Needed: 80,000 soft covers a year for the swinging posts that press a burette into its seats.

- The post is 7.0 mm across at its foot and 15.7 mm high, with 1.5° taper a side. Six ribs stand 0.3 mm proud over the lower 11 mm.
- It presses 9 to 20 mm glass with 11 to 23 N, about 11 mm above the foot.
- The post turns with its lever, so the contact point moves round the cover as barrel size changes.
- Glass enters from the front, past the free end of the post.
- When the jaw is shut, a fixed neighbour stands 6.8 mm from the post axis.
- The cover must hold by itself and come off by hand for replacement.
- Conditions: 5 to 60 °C, splashes, wiping with detergent or 70% ethanol.

Because the contact point travels round the post, the cover is round in section and presents the same surface at every lever angle. Its radius is 5.5 mm at the foot, inside the 6.8 mm available.

It narrows to 4.3 mm at the free end and finishes in a 3.3 mm tip radius. That widens the entrance for glass coming from the front and leaves no edge to catch it.

TPE gives grip without hard contact, and injection moulding suits the simple cap. A core pin forms a bore of 6.3 mm at the foot, with the same taper as the post. The 0.7 mm stretch and the post's ribs hold the cover, while a firm pull removes it.

The bore is 16 mm deep, 0.3 mm more than the post, so the foot can seat fully. About 3.7 mm of soft material remains over the end.

The model, in build123d:

```python
"""Moving sleeve."""

from math import radians, tan
from build123d import *

DRAFT = 2
DEEP_DRAFT = 1.5
UPRIGHT = (Align.CENTER, Align.CENTER, Align.MIN)
POST_D = 7
POST_TOP = 21
PAD_Z = 5.3
SLEEVE_TOP, SEAM_W, SEAM_H = 25, 0.4, 0.1
HEAD_R = 7.2
MOVING_R, MOVING_TOP_R, MOVING_TIP_R = 5.5, 4.3, 3.3
STRETCH, TIP_GAP = 0.7, 0.3


def drafted(depth, angle=DRAFT):
    """How far a wall leans over its depth."""
    return depth * tan(radians(angle))


def rounded_polygon(*corners):
    """A polygon from (point, radius) pairs."""
    with BuildSketch() as polygon:
        Polygon(*(point for point, _ in corners), align=None)
        for point, r in corners:
            if r:
                fillet(polygon.vertices().sort_by_distance(point)[0], r)
    return polygon.sketch


def post(d, height):
    with BuildPart() as part:
        Cone(d / 2, d / 2 - drafted(height, DEEP_DRAFT), height, align=UPRIGHT)
        fillet(part.edges().sort_by(Axis.Z)[-1], 2)
    return part.part


def sleeve_bore(seat_z):
    return post(POST_D - STRETCH, POST_TOP - seat_z + TIP_GAP)


def sleeve(profile, seat_z, seam_top):
    """A cap turned from its half profile, with the seam of its split mould."""
    with BuildPart() as cap:
        with BuildSketch(Plane.XZ):
            add(profile)
        revolve()
        with BuildSketch(Plane.XZ):
            add(profile)
            mirror(about=Plane.YZ)
            offset(amount=SEAM_H, kind=Kind.INTERSECTION)
            Rectangle(3 * HEAD_R, seam_top, align=(Align.CENTER, Align.MIN), mode=Mode.INTERSECT)
        extrude(amount=SEAM_W / 2, both=True)
        add(sleeve_bore(seat_z), mode=Mode.SUBTRACT)
    return cap.part


top = SLEEVE_TOP - PAD_Z
profile = rounded_polygon(((0, 0), 0), ((MOVING_R, 0), 0), ((MOVING_TOP_R, top), MOVING_TIP_R), ((0, top), 0))

result = sleeve(profile, PAD_Z, SLEEVE_TOP)
```
